Please design the propeller that turns anticlockwise, seen from above, on a ducted quadcopter. Two go on each craft: 20,000 a year.

It hangs under its motor and blows down. Datum: the motor's seat, a downward face 7.8 mm across. From it a 1.5 mm shaft projects 4.5 mm, and two M2 threads, 2.2 mm deep, lie 2.5 mm either side of the axis. M2 x 7 screws are stocked for them.

The diameter is 63 mm, in a duct of 67 mm bore whose foot is 8 mm below the seat. Nothing may project below that foot.

In a hover at full load it gives 0.88 N. At its peak it gives 2.9 N, taking 33 mN m at 45,000 rpm. It will hit grass, walls and furniture, and owners replace it themselves.

It must be thin, tough and alike from piece to piece, so it is injection moulded in PA6, which flows well into thin edges and bends before it breaks.

Four blades share the thrust within 63 mm. At 19 mm radius the chord is 13 mm, set at 20°; the angle falls from 28° near the hub to 17° at the tip. Sections have a round nose, 4 % camber and, outside the root, a 0.45 mm trailing edge. Thickness falls from 1.7 mm at 9 mm radius to 0.9 mm at 29 mm.

Speed loads the root more than thrust does. Outside 9 mm radius a blade weighs 0.26 g, centred at 19 mm: at 4,712 rad/s it pulls 110 N on 12.6 mm², or 9 MPa.

The hub is 9.6 mm across and 5 mm high, so 7 mm screws enter the motor by 2 mm. The shaft's hole has 0.03 mm of play all round and centres the propeller.

The part in CadQuery (millimetres):

```python
"""Propeller CCW. z points up from the hub's lower face; the motor's seat, the brief's datum, is at z = 5."""

import math
import cadquery as cq

M2_CLEAR = 2.2
PROP_SHAFT, PROP_SCREWS = 1.5, 5
PROP_D, HUB_D, HUB_H, BLADES = 63, 9.6, 5, 4
BLADE = [(2.5, 2.9, 3.9, -3.1, 1, 3.2, 1.2), (5.5, 3.6, 4.3, -3.4, 0.6, 2.5, 0.8), (9, 5, 4.6, -4.7, 0.1, 1.7), (13, 6.1, 4.7, -6.1, -0.2, 1.35), (19, 6.3, 4.5, -6.1, -0.1, 1.15),
         (25, 5.6, 4.1, -5.5, 0.3, 1), (29, 4.9, 3.8, -5.1, 0.6, 0.9), (30.7, 4.2, 3.5, -4.9, 0.7, 0.85), (31.7, 2.6, 3, -4.8, 0.8, 0.8)]  # radius, leading edge y and z, trailing edge y and z, thickness; at the root, the trailing edge's too
TRAILING_EDGE = 0.45  # the thinnest that the mould fills
CAMBER, CREST = 0.04, 0.35  # the mean line's height and the thickest place, as shares of the chord


def both(point):
    """A place on the right and its twin on the left."""
    return [(point[0], *point[1:]), (-point[0], *point[1:])]


def mean_line(row, x):
    """The middle of a blade's section, from its leading edge (x = 0) to its trailing edge (1): a parabola."""
    r, lead_y, lead_z, trail_y, trail_z = row[:5]
    chord = cq.Vector(0, trail_y - lead_y, trail_z - lead_z)
    return cq.Vector(r, lead_y, lead_z + 4 * CAMBER * chord.Length * x * (1 - x)) + chord * x


def blade_section(row):
    """An aerofoil: an elliptic nose and a parabolic tail; thickness is taken along the shaft."""
    thick, edge = (*row, TRAILING_EDGE)[5:7]
    stations = [(k / 8) ** 2 for k in range(9)]
    half = [thick / 2 * math.sqrt(1 - (1 - x / CREST) ** 2) if x < CREST else thick / 2 - (thick - edge) / 2 * ((x - CREST) / (1 - CREST)) ** 2 for x in stations]
    sides = [cq.Edge.makeSpline([mean_line(row, x) + cq.Vector(0, 0, way * h) for x, h in zip(stations, half)], parameters=list(range(9))) for way in (1, -1)]
    return cq.Wire.assembleEdges([*sides, cq.Edge.makeLine(sides[0].endPoint(), sides[1].endPoint())])


def make_propeller_ccw():
    blade = cq.Workplane(obj=cq.Solid.makeLoft([blade_section(row) for row in BLADE]))
    blade = blade.intersect(cq.Workplane("XY").circle(PROP_D / 2).extrude(2 * HUB_H, both=True))
    propeller = cq.Workplane("XY").circle(HUB_D / 2).extrude(HUB_H)
    for k in range(BLADES):
        propeller = propeller.union(blade.rotate((0, 0, 0), (0, 0, 1), k * 360 / BLADES))
    holes = (
        cq.Workplane("XY")
        .circle(PROP_SHAFT / 2 + 0.03)
        .pushPoints(both((PROP_SCREWS / 2, 0)))
        .circle(M2_CLEAR / 2)
        .extrude(HUB_H)
    )
    return propeller.cut(holes)


result = make_propeller_ccw()
```
